We need the link between the robot's main board and its sensor board, carrying both the load and twelve electrical lines.

Measure from the middle of the axle, y forward. Both boards lie on top of this part. The main board ends at y = 29 and the sensor board starts at y = 155.4. M3 bolts pass at (±7.4, 23.9) and (±7.4, 159.2). Rows of six 0.45 mm pins, pitch 1.27, centre on (±7, 17.8) and (±7, 163.6).

An M2 screw for the battery tray comes up at (0, 23.9). The main board's four-pin port at (0, 20.3), pitch 2.54, must stay open from below. At the front bolts the floor is 4 mm below the sensor board, and screw heads 1.65 mm high must fit there too.

Hard braking puts 0.3 N upwards on the nose at y = 164. Build 500 a year.

Twelve lines and a light load suit a circuit board that is its own beam: FR4, etched and routed. At 1.6 mm thick it leaves about 0.8 mm of air under the front screw heads; a 2.4 mm board would leave none.

Two rails, each 6.7 mm wide with a 9.2 mm slot between them, take six tracks each. A bridge at each end ties them together. At the rails' root 0.3 N on a 135 mm lever gives about 7 MPa. The nose does bend by some 2.5 mm, which I accept because the rails spring back.

The rear bridge is 4.4 mm wide and takes the tray screw. Behind it a notch 10 mm wide leaves all four port holes open. Pin holes of 0.75 mm give the pins 0.3 mm of play, so that the bolts set the position. Each rail also has a 2.2 mm eye near the front.

The model, in CadQuery:

```python
"""Rail board."""

import cadquery as cq

BOARD_T = 1.6
ROUTER_R = 0.6
PITCH, FINE_PITCH = 2.54, 1.27
M3_HOLE, M2_HOLE = 3.2, 2.2
FINE_HOLE = 0.75
BOLT_X, REAR_BOLT_Y, FRONT_BOLT_Y = 7.4, 23.9, 159.2
REAR_LAP_Y, FRONT_LAP_Y, LAP_X, LAP_PINS = 17.8, 163.6, 7, 6
RAIL_IN, RAIL_OUT = 4.6, 11.3
PORT_NOTCH = (5, 19.3)  # half width and rear edge of the notch that leaves the I2C port open from below
BRIDGE_W = 4.4  # the rear bridge takes the battery tray's screw
BRIDGE_REAR, BRIDGE_FRONT = REAR_BOLT_Y - BRIDGE_W / 2, REAR_BOLT_Y + BRIDGE_W / 2
RAIL_OUTLINE = [(0, BRIDGE_REAR), (PORT_NOTCH[0] - 0.8, BRIDGE_REAR), (PORT_NOTCH[0], BRIDGE_REAR - 0.8), PORT_NOTCH, (2.4, PORT_NOTCH[1]), (2.4, 15.6),
                (13.6, 15.6), (13.6, 20), (RAIL_OUT, 29), (RAIL_OUT, 151), (13.6, 165.6), (2.4, 165.6), (2.4, 164), (0, 164)]
RAIL_SLOT = [(0, BRIDGE_FRONT), (3.9, BRIDGE_FRONT), (RAIL_IN, 29), (RAIL_IN, 155), (3.6, 161.4), (0, 161.4)]
RAIL_EYE, EYE_HOLE = (7.2, 150.1), 2.2
TRAY_SCREW_AT = (0, REAR_BOLT_Y)
SIDES = (-1, 1)


def pair(x, y):
    """A place on the left and on the right."""
    return [(side * x, y) for side in SIDES]


def row(at, count, pitch=PITCH):
    """Places in a row along x, centred on a point."""
    return [(at[0] + (k - (count - 1) / 2) * pitch, at[1]) for k in range(count)]


def lap_holes(y):
    return [p for at in pair(LAP_X, y) for p in row(at, LAP_PINS, FINE_PITCH)]


def routed(half):
    """A symmetric outline from its right half, with the router's radius in every corner."""
    corners = half[1:-1]
    points = [(-x, y) for x, y in corners] + corners[::-1]
    return cq.Sketch().polygon(points + points[:1]).vertices().fillet(ROUTER_R).reset()


outline, slot = routed(RAIL_OUTLINE[::-1]), routed(RAIL_SLOT[::-1])
board = (
    cq.Workplane("XY")
    .placeSketch(outline)
    .extrude(BOARD_T)
    .cut(cq.Workplane("XY").placeSketch(slot).extrude(BOARD_T))
    .pushPoints(pair(BOLT_X, REAR_BOLT_Y) + pair(BOLT_X, FRONT_BOLT_Y))
    .circle(M3_HOLE / 2)
    .cutBlind(BOARD_T)
    .pushPoints(lap_holes(REAR_LAP_Y) + lap_holes(FRONT_LAP_Y))
    .circle(FINE_HOLE / 2)
    .cutBlind(BOARD_T)
    .pushPoints(pair(*RAIL_EYE))
    .circle(EYE_HOLE / 2)
    .cutBlind(BOARD_T)
    .pushPoints([TRAY_SCREW_AT])
    .circle(M2_HOLE / 2)
    .cutBlind(BOARD_T)
)

result = board
```
